This frame joins a walking robot's left knee to its ankle. Origin: knee centre; x forward, y outward, z up.

- **Knee output:** face y 27, pilot 32 mm, ten M6 on 55 mm every 30° except straight up and down; 6 mm dowel 21.5 above centre.
- **Thigh:** 111 mm across, y −18 to 18. Its stops meet faces at x −20 and 42, from 52 mm off the axis.
- **Ankle drives,** along y: x −8, z −100, output outward, flange seat y −5; x 5, z −173, output inward, seat y 5. Flange 70, body 56 mm; six M3 on 63 mm at 45, 90, 135° either side of vertical; 3 mm dowel above the upper, below the lower. Each drive works the foot through a push rod, 32 mm behind the ankle axis.
- **Ankle axis:** z −435. The cross is 32 mm wide, in 12 mm bushes with 1 mm flanges; its stops meet flanks 12 mm off the axis.
- **Covers:** M3 behind, z −134, −368; in front, x 42, y ±6, z −75. A disc over the knee hub snaps under its 72 mm rim, at y 30.
- **Cables:** a 4.4 mm bundle leaves the knee's pilot bore and runs down the hub's outer face, under that disc, to the ankle drives.

Peaks: knee 330, ankle 110 N m. 50 yearly.

Knee hub, both drive seats and ankle bores must stay aligned, so I mill them in one piece of 7075-T6 and anodise it.

The hub is a 12 mm plate on the outer side of the knee. A bridge 62 mm wide brings the load across to the leg's middle, and its two edges are the stop faces.

Below it the frame is 26 mm thick. Each ankle drive sits on an 8 mm ring in a 71 mm pocket. The pockets open to opposite sides, as the outputs ask.

The shin narrows to 24 × 26 mm. If the moment falls evenly from 330 N m at the knee to 110 at the ankle, it is about 144 N m at the lower cover screw. With that hole taken off, the stress is about 63 MPa. That is with the ankle against its stops. While the drives hold the ankle, their rods carry its 110 N m past the shin; the frame keeps about 34 N m and the rods' thrust of 3.4 kN, together about 21 MPa.

The ankle fork's prongs are 34.2 mm apart: the cross, two bush flanges and 0.1 mm play each side. They are 8.9 mm thick, enough for the bushes.

The part in CadQuery (millimetres):

```python
"""Left shank frame."""

import math
import cadquery as cq

SHANK = 435
PITCH = {2: 0.4, 2.5: 0.45, 3: 0.5, 4: 0.7, 5: 0.8, 6: 1, 8: 1.25, 10: 1.5}
CLEAR = {2: 2.4, 2.5: 2.9, 3: 3.4, 4: 4.5, 5: 5.5, 6: 6.6, 8: 9, 10: 11}  # ISO 273, medium
CAP_HEAD = {2: 3.8, 2.5: 4.5, 3: 5.5, 4: 7, 5: 8.5, 6: 10, 8: 13, 10: 16}  # ISO 4762
CORNER = 6.5
LEAD_IN = 0.5


class Module:
    """A hollow joint module. z is its axis, z = 0 the face of its output flange, and the motor lies below."""

    def __init__(self, flange_d, body_d, bolt, bolt_circle, gear_length, flange_t, pilot_d, out_bolt, out_circle, out_angles, hub_r, hub_t, grip, dowel_angle, drive_pin_r):
        self.flange_d = flange_d  # reducer and housing flange
        self.body_d = body_d  # h7 pilot of the motor housing
        self.bolt, self.bolt_circle = bolt, bolt_circle  # mounting screws: thread, circle
        self.gear_length = gear_length
        self.flange_t = flange_t
        self.pilot_d = pilot_d  # output flange: pilot, thread, circle and places of its screws
        self.out_bolt, self.out_circle, self.out_angles = out_bolt, out_circle, out_angles
        self.hub_r, self.hub_t, self.grip = hub_r, hub_t, grip  # the link's hub on it: radius, thickness, grip under the screw heads
        self.dowel_angle = dowel_angle  # place of the dowel through the housing's flange on the bolt circle
        self.drive_pin_r = drive_pin_r  # place of the dowel in the output flange

    mount = property(lambda m: -m.gear_length - m.flange_t)
    out_screws = property(lambda m: ring(m.out_circle, m.out_angles))
    dowel = property(lambda m: ring(m.bolt_circle, [m.dowel_angle])[0])
    drive_pin = property(lambda m: (0, -m.drive_pin_r))
    dowel_fit = property(lambda m: m.bolt + DOWEL_PLAY)
    drive_pin_fit = property(lambda m: m.out_bolt + DOWEL_PLAY)


DOWEL_PLAY = 0.02
DRIVE_PIN_OUT = 4
MOUNT_ANGLES = (45, 90, 135, 225, 270, 315)
SIX_SCREWS, TEN_SCREWS = tuple(range(0, 360, 60)), tuple(angle for angle in range(0, 360, 30) if angle % 180 != 90)
SMALL = Module(70, 56, 3, 63, 22, 4, 20, 4, 33, SIX_SCREWS, 23, 7.5, 3, 180, 16.5)
LARGE = Module(100, 82, 5, 91, 28, 5, 32, 6, 55, TEN_SCREWS, 36, 12, 5, 0, 21.5)
KNEE_FACE = 27
ANKLE_FACE = 21
ANKLE_DRIVES = {"upper": (-8, -100, 1), "lower": (5, -173, -1)}  # x, z and the side that the crank is on
RING_T = {SMALL: 8}
UP = (0, 0, 1)
FORWARD = (1, 0, 0)
BACK = (-1, 0, 0)
OUTWARD = (0, 1, 0)
KNEE_HUB = cq.Workplane(cq.Plane((0, KNEE_FACE, 0), FORWARD, OUTWARD))
ANKLE_SEATS = {name: cq.Workplane(cq.Plane((x, way * ANKLE_FACE, z), (0, 0, -way), (0, way, 0))) for name, (x, z, way) in ANKLE_DRIVES.items()}
SHANK_HALF, SHANK_RAIL, SHANK_FRONT, SHIN = 13, -50, 42, 12  # frame: half thickness, back, front, half depth at the ankle
KNEE_STOP_R = 55.5
BUSH_D = 12
BUSH_FLANGE = 1
END_PLAY = 0.1
CROSS_Y = 16
FORK_Y = 26
GAP = 2


def side(y):
    """A workplane for outlines in (x, z); extrusions from it run toward -y."""
    return cq.Workplane("XZ", origin=(0, y, 0))


def front(x):
    """A workplane for outlines in (y, z); extrusions from it run toward +x."""
    return cq.Workplane("YZ", origin=(x, 0, 0))


def ring(circle, angles):
    return [(circle / 2 * math.cos(math.radians(a)), circle / 2 * math.sin(math.radians(a))) for a in angles]


def both(spots):
    """Spots (u, v) and their mirror images in u."""
    return [(way * u, v) for u, v in spots for way in (1, -1)]


def figure(corners):
    """A sketch through corners (u, v) or (u, v, radius)."""
    points = [c[:2] for c in corners]
    if sum(a[0] * b[1] - a[1] * b[0] for a, b in zip(points, points[1:] + points[:1])) < 0:
        points.reverse()
    sketch = cq.Sketch().polygon(points + points[:1])
    for u, v, radius in (c for c in corners if len(c) == 3):
        sketch = sketch.reset().vertices(cq.selectors.NearestToPointSelector((u, v, 0))).fillet(radius)
    return sketch.reset()


def drill(work, plane, spots, d, depth):
    """Holes into the work, from a workplane whose z points out of it."""
    return work.cut(plane.pushPoints(spots).circle(d / 2).extrude(-depth))


def tap(work, plane, spots, thread, depth):
    """Blind tapped holes: the thread to depth, and the tap drill two pitches further."""
    work = drill(work, plane, spots, thread, depth)
    return drill(work, plane, spots, round(thread - PITCH[thread], 1), depth + 2 * PITCH[thread])


def counterbore(work, plane, spots, thread, depth, grip):
    work = drill(work, plane, spots, CLEAR[thread], depth)
    return drill(work, plane, spots, math.ceil(2 * CAP_HEAD[thread] + 1.5) / 2, depth - grip)


def lead_in(work, plane, d):
    """The chamfer at the mouth of a bore."""
    cone = cq.Solid.makeCone(d / 2 + LEAD_IN, d / 2 - LEAD_IN, 2 * LEAD_IN, plane.plane.origin, plane.plane.zDir * -1)
    return work.cut(cq.Workplane(obj=cone))


def hub(work, m, seat):
    """H7 pilot bore, dowel hole and counterbored holes where a link sits on a module's output flange."""
    top = seat.workplane(offset=m.hub_t)
    work = drill(work, top, [(0, 0)], m.pilot_d, m.hub_t)
    work = drill(work, seat.workplane(offset=DRIVE_PIN_OUT + 1.5), [m.drive_pin], m.drive_pin_fit, DRIVE_PIN_OUT + 1.5)
    return counterbore(work, top, m.out_screws, m.out_bolt, m.hub_t, m.grip)


def socket(work, m, seat):
    """H7 bore, dowel hole and tapped holes where a link's ring carries a module."""
    face = seat.workplane(offset=m.mount)
    work = drill(work, face, [(0, 0)], m.body_d, RING_T[m])
    work = lead_in(work, face, m.body_d)
    work = drill(work, face, [m.dowel], m.dowel_fit, RING_T[m])  # right through, so that it is reamed in one set-up with the bore
    return drill(work, face, ring(m.bolt_circle, MOUNT_ANGLES), m.bolt, RING_T[m])


def facing(way, origin):
    """A workplane at origin whose z is way; spots on it are (y, z) when it faces forward or back, and (x, z) when it faces sideways, up to their sign."""
    return cq.Workplane(cq.Plane(origin, cq.Vector(UP).cross(cq.Vector(way)), way))


SHANK_SCREWS = [(SHANK_RAIL, 0, -134), (-SHIN, 0, -368)]
HUB_STEP = 3
KNEECAP_Z = -75
KNEECAP_SCREWS = both([(6, 0)])
KNEE_BRIDGE = [(-20, -30), (-20, -84), (SHANK_FRONT, -84), (SHANK_FRONT, -30)]  # from the shank's hub across to its middle


def make_shank_frame():
    """Knee hub, the rings of both ankle drives, the shin and the ankle's fork, in one piece."""
    outer, crotch, prong = KNEE_FACE + LARGE.hub_t, 28 - SHANK, CROSS_Y + END_PLAY + BUSH_FLANGE
    frame = side(outer).polyline(KNEE_BRIDGE).close().extrude(outer + SHANK_HALF)
    outline = figure([(-20, -40), (-20, -56, CORNER), (SHANK_RAIL, -78, 20), (SHANK_RAIL, -146, 20), (-33, -205, 60), (-SHIN, -340), (-SHIN, -SHANK), (SHIN, -SHANK), (SHIN, -370),
                      (30, -232, 100), (45.5, -188, 30), (45.5, -158, 30), (SHANK_FRONT, -110), (SHANK_FRONT, -40)])
    window = figure([(-20, -222, CORNER), (21, -222, CORNER), (9, -300, CORNER), (-7, -300, CORNER)])
    frame = frame.union(side(SHANK_HALF).placeSketch(outline).extrude(2 * SHANK_HALF))
    frame = frame.cut(side(SHANK_HALF).placeSketch(window).extrude(2 * SHANK_HALF))
    frame = drill(frame, KNEE_HUB, [(0, 0)], LARGE.flange_d + 2 * GAP, KNEE_FACE + SHANK_HALF)
    frame = drill(frame, KNEE_HUB.workplane(offset=LARGE.mount + 1), [(0, 0)], 2 * KNEE_STOP_R + GAP, SHANK_HALF)

    for r, y, thickness in ((LARGE.hub_r, outer, LARGE.hub_t - HUB_STEP), (LARGE.hub_r - 1.5, KNEE_FACE + HUB_STEP, HUB_STEP)):
        web = [(1 - r, -8), (-20, -46), (SHANK_FRONT, -46), (SHANK_FRONT, -30), (r - 1, 8)]
        disc = side(y).circle(r).extrude(thickness)
        frame = frame.union(disc.union(side(y).polyline(web).close().extrude(thickness)))

    fork = (
        side(FORK_Y)
        .moveTo(-SHIN, -SHANK)
        .threePointArc((0, -SHANK - SHIN), (SHIN, -SHANK))
        .lineTo(SHIN, crotch + 14)
        .lineTo(-SHIN, crotch + 14)
        .close()
        .extrude(2 * FORK_Y)
    )
    slot = figure([(-prong, crotch, CORNER), (prong, crotch, CORNER), (prong, -SHANK - SHIN), (-prong, -SHANK - SHIN)])
    frame = frame.union(fork).cut(front(-SHIN).placeSketch(slot).extrude(2 * SHIN))
    frame = drill(frame, facing(OUTWARD, (0, FORK_Y, -SHANK)), [(0, 0)], BUSH_D, 2 * FORK_Y)

    for seat in ANKLE_SEATS.values():
        frame = drill(frame, seat.workplane(offset=outer), [(0, 0)], SMALL.flange_d + 1, outer - SMALL.mount)
        frame = socket(frame, SMALL, seat)
    frame = hub(frame, LARGE, KNEE_HUB)

    # the harness lies in this groove, under the knee disc
    frame = frame.cut(side(outer).center(0, -40).slot2D(76, 7, 90).extrude(6))
    frame = tap(frame, facing(FORWARD, (SHANK_FRONT, 0, KNEECAP_Z)), KNEECAP_SCREWS, 3, 8)
    for spot in SHANK_SCREWS:
        frame = tap(frame, facing(BACK, spot), [(0, 0)], 3, 9)
    return frame


result = make_shank_frame()
```
